This is the tool that touches the work in a 107 kN shop press. The overload valve lets the force reach 118 kN. Take the flat underside of the jack as datum.

A hollow crossbar lies directly below it, from 0 to 40 mm down. Its walls are only 1.5 mm thick and must not see the pressing force. Both have a 27 mm hole on the jack's axis. The lowest table surface is 693 mm down, and work 600 mm tall should still go in.

The tool should stand at least 35 mm out of the crossbar, to reach into recesses. At the highest table setting it may dip between the work plates, where a 44 mm round space is free. It stays on the crossbar for good. Please plan for 3,000 a year.

The force has to bypass the thin crossbar, so the pin goes through it. A 26.5 mm neck, 40 long, ends level with the crossbar's top, and the jack stands straight on it. Below, the pin grows to 28 mm. The small shoulder stops against the crossbar's underside and sets the depth before welding.

The working part is 43.25 long, so the tip is 83.25 below the jack and leaves 610 mm over the lowest table.

The neck carries 107 kN / 552 mm² = 194 MPa. The tip's face is 26 mm across inside its 1 mm chamfer and sees 202 MPa, or 222 at the overload setting. At this thickness S355 yields at 345, and it welds well, so hardened steel isn't needed. It is turned from bright bar, with the jack's seat and the shoulder cut in one chucking to keep them parallel.

The part in OpenSCAD (millimetres):

```openscad
// Press pin. Its neck passes through the crossbar, so that the jack bears straight on it; origin at the shoulder.

$fn = 96;

OPENING = 610;  // press pin to the bed at its lowest
UPRIGHT_L = 1200;
BED_HOLE_D = 18.5;
BED_HOLE_Z = 111;
BED_PITCH = 88;
BED_LEVELS = 8;
FOOT_T = 3;
HEIGHT = FOOT_T + UPRIGHT_L;
BEAM_H = 80;
BRACKET_H = 86;
DOUBLER_T = 5;
PAD_T = 10;
BEAM_Z = HEIGHT - BRACKET_H / 2;
BEAM_UNDER = BEAM_Z - BEAM_H / 2;
PAD_Z = BEAM_UNDER - DOUBLER_T - PAD_T;
BED_PIN_D = 18;
BED_H = 65;
BED_TRAVEL = (BED_LEVELS - 1) * BED_PITCH;
BED_PIN_Z = BED_HOLE_Z + BED_TRAVEL - (BED_HOLE_D - BED_PIN_D) / 2;
BED_Z = BED_PIN_Z + BED_PIN_D / 2 + BED_H / 2;
BED_TOP = BED_Z + BED_H / 2;
JACK_H = 227;  // base to saddle, as it stands
BAR_H = 40;
PRESS_PIN_D = 28;
PRESS_NECK_D = 27;  // through the crossbar
NECK_PLAY = 0.5;
BAR_TOP = PAD_Z - JACK_H;
BAR_UNDER = BAR_TOP - BAR_H;
PRESS_TIP = BED_TOP - BED_TRAVEL + OPENING;
TIP_CHAMFER = 1;

module pin() {
    r = PRESS_PIN_D / 2;
    neck_r = (PRESS_NECK_D - NECK_PLAY) / 2;
    length = BAR_UNDER - PRESS_TIP;

    rotate_extrude()
        polygon([
            [0, -length],
            [r - TIP_CHAMFER, -length],
            [r, -length + TIP_CHAMFER],
            [r, 0],
            [neck_r, 0],
            [neck_r, BAR_H],
            [0, BAR_H]
        ]);
}

pin();
```
